- Drives the nut of a milling vise through 102 mm, and must not run back when the handle is removed.
- Datum: the body's thrust face, x = 0; the handle is on the plus side.
- A thrust ball bearing, 17 × 35 × 12 mm, lies from x = −12 to 0. Behind it is a 17 mm plain bore, ending at x = 16.
- A 14 mm long collar with an M17×1 thread goes on outside, from x = 16.1.
- The nut's thread is 36 mm long; its rear end runs from x = −119 (shut) to −17 (open), where this part must stop it. Clockwise turning must push it away from the handle.
- The body reaches x = 37 below the screw; the handle's socket, a 14.1 mm hexagon about 23 mm deep with a coned mouth, must stay beyond that.
- Thrust 22 kN, torque 46 N m.
- It is fitted from the nut's side, handle end first.

Tr20×4 has a lead angle of 4.05°, under half the friction angle of 8.8° at 0.15, so it holds by itself. Left-hand thread gives the asked direction.

The thinnest place that carries the thrust is the 15 mm thread relief. It sees 22,000 / 177 = 125 MPa of thrust and 69 MPa of torsion, together about 173 MPa. 42CrMo4 bar, bought toughened to 30 HRC, carries that easily. It can be turned and threaded as delivered, with no quench afterwards to bend it.

A flange, 28 mm across and 5 mm thick, backs the bearing on one side and stops the nut on the other. The bearing's washer sits on a full 17 mm seat; the journal beyond is ground to 16.95 mm to turn in the bore. Everything on the handle side is 17 mm or less, so it passes through the body.

The hexagon is 13.9 mm across flats and 19 mm long, starts at x = 45, and has a 2 mm chamfer to find the socket.

The model, in FreeCAD:

```python
"""Lead screw, drawn along z: the brief's x = 0, the thrust face, is at z = 153, and the handle end is up."""

import FreeCAD as App
import Part
from FreeCAD import Vector
from math import cos, radians, sin, tan

FRONT = -108
THRUST_X = 153
JOURNAL_D = 17
COLLAR_X = 169
FIXED_L = 40
PLATE_T = 11
JAW_X = FRONT + FIXED_L + 2 * PLATE_T  # the movable jaw, shut
NUT_REAR = 80
NUT_THREAD_L = 36
STROKE = 102
THREAD_D, LEAD, THREAD_ROOT, THREAD_FLANK, GROOVE_TIP = 20, 4, 15.5, 15, 1.45
BEARING_H = 12
SCREW_TIP, FLANGE_D, THREAD_RELIEF, RELIEF_D, SEAT_L = -4, 28, 8, 15, 5  # the flange is the bearing's abutment
NUT_THREAD_X = JAW_X + NUT_REAR - NUT_THREAD_L
FLANGE_X, SEAT_X = JAW_X + NUT_REAR + STROKE, THRUST_X - BEARING_H
RUN_PLAY = 0.05
STUB_X, STUB_D, HEX_X, SCREW_END, HEX_AF, HEX_PLAY, HEX_LEAD = 185, 15.8, 198, 217, 14, 0.1, 2  # takes a 14 mm socket


def thread_groove(tip_d, mouth_d, start, turns):
    """Left-hand trapezoidal groove about z."""
    half = GROOVE_TIP / 2 + abs(mouth_d - tip_d) / 2 * tan(radians(THREAD_FLANK))
    helix = Part.makeLongHelix(LEAD, LEAD * turns, tip_d / 2, 0, True)
    corners = [(tip_d / 2, -GROOVE_TIP / 2), (mouth_d / 2, -half), (mouth_d / 2, half), (tip_d / 2, GROOVE_TIP / 2)]
    profile = Part.makePolygon([Vector(x, 0, z) for x, z in corners + corners[:1]])
    return Part.Wire(helix).makePipeShell([profile], True, True).translated(Vector(0, 0, start))


def screw_profile():
    """(radius, place) from the tip to the drive end."""
    relief, journal = FLANGE_X - THREAD_RELIEF, (JOURNAL_D - RUN_PLAY) / 2
    return [(RELIEF_D / 2, SCREW_TIP), (THREAD_D / 2, SCREW_TIP + 2.5), (THREAD_D / 2, relief), (RELIEF_D / 2, relief), (RELIEF_D / 2, FLANGE_X),
            (FLANGE_D / 2, FLANGE_X), (FLANGE_D / 2, SEAT_X), (JOURNAL_D / 2, SEAT_X), (JOURNAL_D / 2, SEAT_X + SEAT_L), (journal, SEAT_X + SEAT_L), (journal, COLLAR_X - 1),
            (JOURNAL_D / 2, COLLAR_X - 1), (JOURNAL_D / 2, STUB_X - 0.6), (STUB_D / 2, STUB_X), (STUB_D / 2, SCREW_END - HEX_LEAD), (STUB_D / 2 - HEX_LEAD, SCREW_END)]


start = NUT_THREAD_X - LEAD / 2  # between the turns of the nut
groove = thread_groove(THREAD_ROOT, THREAD_D + 0.5, start - LEAD, (FLANGE_X - THREAD_RELIEF - SCREW_TIP) // LEAD + 2)

# drawn on the -x side, so that the seam is clear of the joints between the groove's turns
outline = [(0, SCREW_TIP), *screw_profile(), (0, SCREW_END), (0, SCREW_TIP)]
screw = Part.Face(Part.makePolygon([Vector(-r, 0, z) for r, z in outline])).revolve(Vector(0, 0, 0), Vector(0, 0, 1), 360)

hex_r = (HEX_AF - HEX_PLAY) / 2 / cos(radians(30))
hex_points = [Vector(hex_r * cos(radians(a)), hex_r * sin(radians(a)), HEX_X) for a in range(30, 390, 60)]
hexagon = Part.Face(Part.makePolygon(hex_points + hex_points[:1])).extrude(Vector(0, 0, SCREW_END - HEX_X))
hex_cutter = Part.makeCylinder(JOURNAL_D, SCREW_END - HEX_X, Vector(0, 0, HEX_X)).cut(hexagon)
screw = screw.cut(hex_cutter)
screw = screw.cut(groove)

result = screw
Part.show(result)
```
